A wind-up toy robot needs the front and both sides of its torso, the surface that buyers see first. Datum: centre of the torso's floor, x to the robot's left, y backward, z up.

Requirements:
- Outside 43 wide and 67 high, front face at y -16. A separate back panel, 0.25 thick, has its outer face at y 16; its side edges leave gaps 4.6 high at z 7 and 56.
- The floor, 0.25 thick, has notches 2.8 long at the side walls, y ±13.
- The shoulder cap on top has two front tabs, 3.6 x 0.25, at x ±7, y -15.3.
- A shoulder rod crosses at y 0, z 60. It is 2.6 round, enters from the right, and ends in a 2.2 square at the left wall. It must not turn when both arms are posed, 5 N mm each.
- The key's stem, 5 across, passes the left wall at y -5.5, z 20.5.
- 16,000 a year, painted, with no sharp edge in reach.

Front and sides in one piece put the only upright seams at the back, where they show least. The part is blanked from 0.25 mm DC01 and folded over a mandrel to 0.5 mm inside corners, then tinned and painted. The tabs, the front's bottom edge and the key's hole keep cut edges in reach, and a burr on 0.25 mm sheet cuts skin. So the blank's burr side becomes the inside, as every fold turns inward, and the blank is brushed on both faces while it is still flat, which takes off the burr and dulls the edges. A painted torso must still pass a sharp-edge test. The model below draws the cut edges square, as brushing rounds them by only a few hundredths of a millimetre.

Two tabs of 4 mm on each side wall go through the back's gaps, and two of 2.5 mm through the floor's notches. They are folded in assembly, so no screws show.

The top edge of the front turns in as a ledge 40 mm wide and 3 mm deep. It stiffens the edge and hides it. Slots of 3.9 mm through its bend take the cap's tabs.

The right wall has a 2.75 mm round hole that lets the rod in. The left has a 2.25 mm square, which stops it. The rod's square is cut on its 2.6 mm round, so its flats are only 1.4 mm wide: 10 N mm is about 7 N at each of two opposite corners, which the sheet still bears easily. The key's hole is 6 mm, 0.5 mm clear all round.

The part in CadQuery (millimetres):

```python
"""Chest. Chest and both side walls."""

import cadquery as cq

TIN = 0.25  # burr side inward; the flat blank is brushed on both faces, but its cut edges are drawn square
CORNER_R = 0.5  # inside radius at the corners of the folded shells
FOLD_R = 0.15  # inside radius of tabs and laps
TAB_W, TAB_L, TAB_TIP_R = 2.5, 2.0, 0.8
TAB_PLAY = 0.15  # all round a tab in its slot
TORSO_W, TORSO_D, TORSO_Z, TORSO_H = 43, 32, 54, 67
LEDGE_W, LEDGE_L, LEDGE_R = 3, 40, 0.35
BACK_TAB_W, BACK_TAB_Z, BACK_LAP_W = 4, (7, 56), 3
FLOOR_TAB_Y = 13
KEY_HOLE_D = 6
CAP_D = 30.8
CAP_TAB_X, CAP_TAB_W = 7, 3.6
SHOULDER_Z = 114
ROD_PLAY = 0.15
ROD_BODY_D = 2.6
ROD_AF = 2.2
ROD_SQUARE_PLAY = 0.05  # paint and nickel take it up, so that posed arms don't rock with the rod
KEY_Y, KEY_Z = -5.5, 74.5
SIDES = (-1, 1)
X, Y, Z = cq.Vector(1, 0, 0), cq.Vector(0, 1, 0), cq.Vector(0, 0, 1)


def tab(root, way, toward, width, rise, radius, length):
    """A tab or flange with rounded corners: it leaves root along way, then bends toward."""
    half = TIN / 2
    bend_end = radius + half
    tip = bend_end + length
    return (
        cq.Workplane(cq.Plane(origin=root, xDir=way, normal=way.cross(toward)))
        .moveTo(0, -half)
        .lineTo(rise, -half)
        .tangentArcPoint((rise + radius + TIN, bend_end), relative=False)
        .lineTo(rise + radius + TIN, tip)
        .lineTo(rise + radius, tip)
        .lineTo(rise + radius, bend_end)
        .tangentArcPoint((rise, half), relative=False)
        .lineTo(0, half)
        .close()
        .extrude(width / 2, both=True)
        .faces(cq.selectors.DirectionMinMaxSelector(toward))
        .edges(cq.selectors.ParallelDirSelector(way))
        .fillet(TAB_TIP_R)
    )


def clinch(root, way, toward, width=TAB_W, length=TAB_L):
    """A tab that passes a sheet and is folded flat on its far face, which lies TIN beyond the root."""
    return tab(root, way, toward, width, TIN - FOLD_R, FOLD_R, length)


LEDGE_FROM, LEDGE_SLOT_Y = TORSO_H - TIN - LEDGE_R - TIN, CAP_D / 2 - TIN - TAB_PLAY

# The inturned top edge of the chest, slotted through its bend for the cap's tabs.
ledge = tab((0, -(TORSO_D - TIN) / 2, LEDGE_FROM), Z, Y, LEDGE_L, TIN, LEDGE_R, LEDGE_W - TIN - LEDGE_R).cut(
    cq.Workplane(origin=(0, -TORSO_D / 2, TORSO_H))
    .pushPoints([(s * CAP_TAB_X, 0) for s in SIDES])
    .box(CAP_TAB_W + 2 * TAB_PLAY, 2 * (TORSO_D / 2 - LEDGE_SLOT_Y), 2 * (TORSO_H - LEDGE_FROM))
)

wall, rear = (TORSO_W - TIN) / 2, TORSO_D / 2 - TIN

inside = (
    cq.Workplane(origin=(0, -TORSO_D / 2 + TIN, 0))
    .box(TORSO_W - 2 * TIN, rear + TORSO_D / 2 - TIN, TORSO_H, centered=(True, False, False))
    .edges("|Z and <Y")
    .fillet(CORNER_R)
)
chest = (
    cq.Workplane(origin=(0, -TORSO_D / 2, 0))
    .box(TORSO_W, rear + TORSO_D / 2, TORSO_H, centered=(True, False, False))
    .edges("|Z and <Y")
    .fillet(CORNER_R + TIN)
    .cut(inside)
    .cut(
        cq.Workplane(origin=(0, -TORSO_D / 2, TORSO_H))
        .box(2 * TORSO_W, 4 * (TIN + CORNER_R), 2 * (TORSO_H - LEDGE_FROM))
    )
    .union(ledge)
)

shoulder = cq.Workplane("YZ", origin=(0, 0, SHOULDER_Z - TORSO_Z))
rod_hole = shoulder.circle((ROD_BODY_D + ROD_PLAY) / 2).extrude(-TORSO_W)
square_hole = (
    shoulder.rect(ROD_AF + ROD_SQUARE_PLAY, ROD_AF + ROD_SQUARE_PLAY)
    .extrude(TORSO_W)
    .edges("|X")
    .fillet(ROD_PLAY)
)
key_hole = cq.Workplane("YZ", origin=(0, KEY_Y, KEY_Z - TORSO_Z)).circle(KEY_HOLE_D / 2).extrude(TORSO_W)
chest = chest.cut(rod_hole).cut(square_hole).cut(key_hole)

for s in SIDES:
    for z in BACK_TAB_Z:
        chest = chest.union(clinch((s * wall, rear, z), Y, X * -s, BACK_TAB_W, BACK_LAP_W))
    for y in (-FLOOR_TAB_Y, FLOOR_TAB_Y):
        chest = chest.union(clinch((s * wall, y, 0), Z * -1, X * -s))

result = chest
```
